We need the plate that closes the front of a toy truck's mock engine. It ties three chassis members together and carries the front of the engine.

Take the drive shaft's axis as zero, y across and z up; depths run from the plane where the members end. Three pegs, 2.8 mm across and 2 mm long, stand forward of that plane at y 0, z 32.6 and at y ±14.3, z 11.1. The crank's axis is at y 0, z 22. Its 2.8 mm journal reaches 1 mm forward of the plane. Behind the plane, two engine banks swing on rings of 9.8 mm bore, which lie at 0.2 to 4.45 mm; the crank's web starts at 4.45 mm.

Each bank has a sprung nib of 1 mm radius that must click 50° and 90° either side of straight down, with 14 to 20 N mm. A child pushes the plate on by thumb. Yearly need: 60,000.

Three pegs and one pivot suggest a three-armed plate, moulded in ABS, 3 mm thick with a 16 mm hub. The two lower arms are 5.4 mm wide.

The sockets are 2.1 mm deep. Each has four small ribs that crush on its peg, to take up moulding scatter. The bores are 2.95 mm, so that only the ribs touch. At 2.76 mm the whole wall would grip too, at about 11 MPa over 12 mm². With a friction of 0.3 that is 40 N a peg and 120 N for all three, before the ribs, which is too hard for a child's thumb: it gives about 50 N. The ribs alone ask roughly 35 N a peg, so the arms are pressed home one after another. A raised mock screw head closes the top socket where the decorative recess in front would otherwise break into it.

The spigot is 9.6 mm across, which gives the rings 0.2 mm of play, and 4.3 mm long, which stops it 0.15 mm short of the crank's web. Four notches run along it at the click angles. Their flanks rise at only 20°, so a nib climbs out either way without locking. The spigot is bored 3.1 mm for the journal. All of this draws straight back from the plate's face, so the mould needs no slides.

CAD program (build123d, mm):

```python
"""Nose plate. Three-armed plate that ties the rails and the beam together and carries the engine's front.

x runs back from the front axle, so the plane where the members end lies at x = -23.7. y and z count from the drive shaft's axis.
"""

from math import atan2, cos, degrees, radians, sin, tan
from build123d import *

DRAFT = 1
PEG_ROOM = 0.15  # play of the pegs in their sockets, on the diameter, so that only the ribs touch
CRUSH, CRUSH_R, CRUSH_L = 0.11, 0.3, 1.8  # ribs in the pegs' sockets add twice the moulding's scatter on the diameter
RUN = 0.2  # play of moulded journals, on the diameter
LEAD_IN = 0.3
RAMP = 30  # usual angle of a ramp; the notches take BANK_NOTCH_FLANK instead
GEAR_STEP = 11  # half the height of the crank's axis above the drive shaft
CRANK_Z = 2 * GEAR_STEP
THRUST = 0.15  # end play at each hub
NOSE_X, NOSE_T, NOSE_PEG = -23.7, 3, 2
RAIL_Y, RAIL_Z, RAIL_D = 14.3, 11.1, 2.8
BEAM_W, BEAM_TOP, BEAM_PEG_Z, BEAM_PEG_D = 3.75, 35.4, 32.6, 2.8
BANK_ANGLE = 50  # each side of upright; 90 is the flat layout
BANK_X = -2.5
BANK_L = 33.5
NOSE_PIVOT_D = 9.6
BANK_NIB = 0.33
BANK_NIB_R = 1
BANK_NOTCH_FLANK = 20
JOURNAL_D = 2.8
ENGINE_X0 = BANK_X - BANK_L / 2
CUT = Mode.SUBTRACT
END = Plane.YZ  # sketches in y and z grow to the rear


def outline(*corners):
    """A polygon through (a, b), or (a, b, radius) where a corner is rounded."""
    clockwise = sum(a[0] * b[1] - a[1] * b[0] for a, b in zip(corners, corners[1:] + corners[:1])) < 0
    with BuildSketch() as sketch:
        Polygon(*[c[:2] for c in corners[:: -1 if clockwise else 1]], align=None)
        for corner in corners:
            if len(corner) == 3:
                fillet(sketch.vertices().sort_by_distance(corner[:2])[0], corner[2])
    return sketch.sketch


def lengthwise(*half):
    """An outline that is symmetric about its first axis."""
    return outline(*half, *[(c[0], -c[1], *c[2:]) for c in reversed(half) if c[1]])


def slab(a0, a1, b0, b1, radius=0):
    return outline(*[(a, b, radius) if radius else (a, b) for a, b in ((a0, b0), (a1, b0), (a1, b1), (a0, b1))])


def discs(d, *centres):
    with BuildSketch() as sketch:
        with Locations(*(centres or [(0, 0)])):
            Circle(d / 2)
    return sketch.sketch


def link(d, a, b):
    """A bar with round ends from a to b."""
    with BuildSketch() as sketch:
        SlotCenterPoint(center=(Vector(a) + Vector(b)) / 2, point=b, height=d)
    return sketch.sketch


def polar(r, angle, centre=(0, 0)):
    return centre[0] + r * cos(radians(angle)), centre[1] + r * sin(radians(angle))


def along(direction, x=0, y=0, z=0):
    return Plane((x, y, z), z_dir=direction)


def pad(plane, sketch, height, mode=Mode.ADD, taper=DRAFT):
    """A pad or pocket that narrows away from its plane; a negative height grows behind the plane."""
    with BuildPart() as feature:
        extrude(sketch, abs(height), dir=(0, 0, 1))
        draft(feature.faces().filter_by(Plane.XY, reverse=True), Plane.XY, taper)
        if height < 0:
            mirror(about=Plane.XY, mode=Mode.REPLACE)
    add(plane * feature.part, mode=mode)


def prism(plane, sketch, height, mode=Mode.ADD):
    extrude((plane * sketch).faces(), height, dir=plane.z_dir, mode=mode)


def turned(profile, plane=Plane.XY, mode=Mode.ADD, arc=360):
    """A profile of (radius, height) revolved about the plane's normal."""
    revolve((plane.location * (Plane.XZ * outline(*profile))).faces(), Axis(plane.origin, plane.z_dir), arc, mode=mode)


def socket(plane, d, depth):
    """A hole with a lead-in, sunk along the plane's normal."""
    turned([(0, 0), (d / 2 + LEAD_IN / 2, 0), (d / 2, LEAD_IN), (d / 2, depth), (0, depth)], plane, CUT)


def ramp(rise, angle=RAMP):
    """The length of a flank or lead-in that rises so far."""
    return rise / tan(radians(angle))


def crush_ribs(plane, centres, depth):
    """Ribs along the plane's normal that run out to a point at its mouth."""
    for a, b in centres:
        turned([(0, 0.1), (CRUSH_R, 0.8), (CRUSH_R, depth), (0, depth)], plane.shift_origin(plane.from_local_coords((a, b))))


def ribbed_socket(plane, peg_d, depth, room=PEG_ROOM, ribs=CRUSH_L):
    """A socket bored wider than its peg by room, with four ribs that crush on the peg's tip."""
    ribs = min(ribs, depth)
    socket(plane, peg_d + room, depth)
    crush_ribs(plane.offset(depth - ribs), [polar(peg_d / 2 - CRUSH + CRUSH_R, angle) for angle in (45, 135, 225, 315)], ribs)


NOSE_FACE = NOSE_X - NOSE_T
NOSE_HUB_Z = CRANK_Z - 1
BANK_NIB_CENTRE = NOSE_PIVOT_D / 2 - BANK_NIB + BANK_NIB_R

hub, back, face = (0, NOSE_HUB_Z), END.offset(NOSE_X), END.offset(NOSE_FACE)
with BuildPart() as plate:
    pad(back, discs(16, hub), -NOSE_T)
    pad(back, slab(-BEAM_W, BEAM_W, NOSE_HUB_Z, BEAM_TOP + 0.5, 0.8), -NOSE_T)
    prism(face, slab(-2.4, 2.4, NOSE_HUB_Z + 8, BEAM_PEG_Z), 0.9, CUT)
    for way in (-1, 1):
        tip = (way * RAIL_Y, RAIL_Z)
        spot = lambda share: (tip[0] * share, NOSE_HUB_Z + (RAIL_Z - NOSE_HUB_Z) * share)
        pad(back, link(5.4, hub, tip), -NOSE_T)
        prism(face, link(3.2, spot(0.56), spot(0.77)), 1.2, CUT)
        for share in (0.56, 0.665, 0.77):  # mock spring in each arm
            prism(face.offset(1.2), Pos(spot(share)) * Rot(Z=degrees(atan2(tip[1] - NOSE_HUB_Z, tip[0]))) * slab(-0.45, 0.45, -1.8, 1.8), -0.8)
        turned([(0, 0), (2.1, 0), (2.1, 0.3), (1.2, 1), (0, 1)], along((-1, 0, 0), NOSE_FACE, *tip))
        ribbed_socket(along((-1, 0, 0), NOSE_X, *tip), RAIL_D, NOSE_PEG + 0.1)
    # Hub cap with three slots, and a mock screw head over the beam's socket
    turned([(0, 0), (6, 0), (5.6, 1), (0, 1.2)], along((-1, 0, 0), NOSE_FACE, *hub))
    for angle in (90, 210, 330):
        prism(face.offset(-0.6), link(1, polar(1.8, angle, hub), polar(4.2, angle, hub)), -1, CUT)
    turned([(0, 0), (2.1, 0), (2.05, 1.3), (1.5, 2), (0, 2)], along((-1, 0, 0), NOSE_FACE + 0.9, 0, BEAM_PEG_Z))
    prism(face.offset(-0.6), slab(-2.5, 2.5, BEAM_PEG_Z - 0.4, BEAM_PEG_Z + 0.4), -1, CUT)
    ribbed_socket(along((-1, 0, 0), NOSE_X, 0, BEAM_PEG_Z), BEAM_PEG_D, NOSE_PEG + 0.1)
    # Spigot for the banks' rings, notched for the V and the flat layout and bored for the crankshaft
    length = ENGINE_X0 - THRUST - NOSE_X
    r, apex = NOSE_PIVOT_D / 2, BANK_NIB_CENTRE - BANK_NIB_R / cos(radians(BANK_NOTCH_FLANK))
    turned([(0, 0), (r + 0.02, 0), (r - 0.02, length - LEAD_IN), (r - LEAD_IN, length), (0, length)], along((1, 0, 0), NOSE_X, 0, CRANK_Z))
    notch = lengthwise((apex, 0), (apex + 0.8, ramp(0.8, BANK_NOTCH_FLANK)))
    for angle in (BANK_ANGLE, 90, -BANK_ANGLE, -90):
        prism(back, Pos(0, CRANK_Z) * Rot(Z=angle - 90) * notch, length, CUT)
    pad(END.offset(ENGINE_X0 - THRUST), discs(JOURNAL_D + RUN + 0.1, (0, CRANK_Z)), -6.2, CUT, 0.6)
    socket(along((-1, 0, 0), ENGINE_X0 - THRUST, 0, CRANK_Z), JOURNAL_D + RUN + 0.1, LEAD_IN + 0.01)

result = plate.part
```
